Carrying a glass code disc and a small magnet, this hub turns with a servo motor's shaft at up to 5,000 rpm and about 118 °C. With the shaft's rear end as zero and rearwards positive, the shaft offers an 8 mm stub from -5.7 mm to 0; the disc, 38 mm across with a 12 mm bore and 1 mm thick, has its front at 2.2 mm, and the magnet, 6 mm across and 2 mm thick, ends at 3.7 mm, 0.8 mm short of a board with magnetic sensors. The disc's height must be adjustable by 0.7 mm each way to set an optical gap, and the disc must be free to shift sideways by 0.1 mm for centring. A fixed base with a 19 mm bore surrounds the stub from -6 to -4 mm, and a lamp holder stands 11.4 mm from the axis up to -1 mm; make 20,000 a year.

Steel round the magnet would draw its field away from the sensors, so the hub is aluminium. It is turned from bar: first the shaft's bore, then the seats of disc and magnet from the other end.

The body is 18 mm across, which clears the base by 0.5 mm all round. Behind the lamp holder it widens to a 22 mm flange that supports the disc. The disc's spigot is only 11.7 mm, so the glass can move 0.15 mm each way before it is bonded.

The 8 mm bore ends 0.7 mm beyond the shaft, and the hub's front stops 0.7 mm short of the stub's root. That is the travel forwards for setting the gap; rearwards nothing stops the hub. Two M3 set screws, 120° apart, then lock the hub; even when it sits 0.7 mm further back, their axes meet the stub 1.3 mm from its end. A 3 mm hole joins bore and magnet seat.

The model, in CadQuery:

```python
"""Encoder hub. z = 0 is its front, 5 mm ahead of the shaft's rear end, and z points to the rear.
The stations (names with AT or END) count from the motor's mounting face; the shaft ends at station 152."""

import cadquery as cq
from math import cos, radians, sin

STUB_D = 8
SENSOR_BOARD_AT = 156.5
RECEIVER_T = 0.9
OPTICAL_GAP = 0.4  # set within 0.05 by sliding the hub, which has 0.7 each way; heat opens it to 0.5
CODE_T = 1
CODE_SEAT = 11.7
CODE_AT = SENSOR_BOARD_AT - RECEIVER_T - OPTICAL_GAP - CODE_T
CODE_HUB_D, CODE_FLANGE_D, CODE_FLANGE_T, CODE_HUB_AT, CODE_WEB_AT, CODE_HUB_END, VENT_D = 18, 22, 1.5, 147, 152.7, 155.7, 3
SET_SCREW_AT = 150
SET_SCREW_ANGLES = (270, 150)
TURN_MAGNET_T = 2
TURN_MAGNET_SEAT = 6.1


def polar(r, angle):
    return r * cos(radians(angle)), r * sin(radians(angle))


def code_hub_outline():
    """The outside of the encoder's hub from its front, and from its rear the magnet's seat, the vent and the bore."""
    seat, end, web = (station - CODE_HUB_AT for station in (CODE_AT, CODE_HUB_END, CODE_WEB_AT))
    r, flange, floor = CODE_HUB_D / 2, CODE_FLANGE_D / 2, end - TURN_MAGNET_T
    outside = [(r - 0.3, 0), (r, 0.3), (r, seat - CODE_FLANGE_T), (flange, seat - CODE_FLANGE_T), (flange, seat),
               (CODE_SEAT / 2, seat), (CODE_SEAT / 2, end - 0.3), (CODE_SEAT / 2 - 0.3, end)]
    inside = [(TURN_MAGNET_SEAT / 2, end), (TURN_MAGNET_SEAT / 2, floor), (VENT_D / 2, floor), (VENT_D / 2, web),
              (STUB_D / 2, web), (STUB_D / 2, 0.3), (STUB_D / 2 + 0.3, 0)]
    return outside, inside


outside, inside = code_hub_outline()
hub = cq.Workplane("XZ").polyline(outside + inside).close().revolve(360, (0, 0, 0), (0, 1, 0))
for angle in SET_SCREW_ANGLES:
    plane = cq.Plane(origin=(0, 0, SET_SCREW_AT - CODE_HUB_AT), xDir=(0, 0, 1), normal=(*polar(1, angle), 0))
    hub = hub.cut(cq.Workplane(plane).circle(3 / 2).extrude(CODE_HUB_D))

result = hub
```
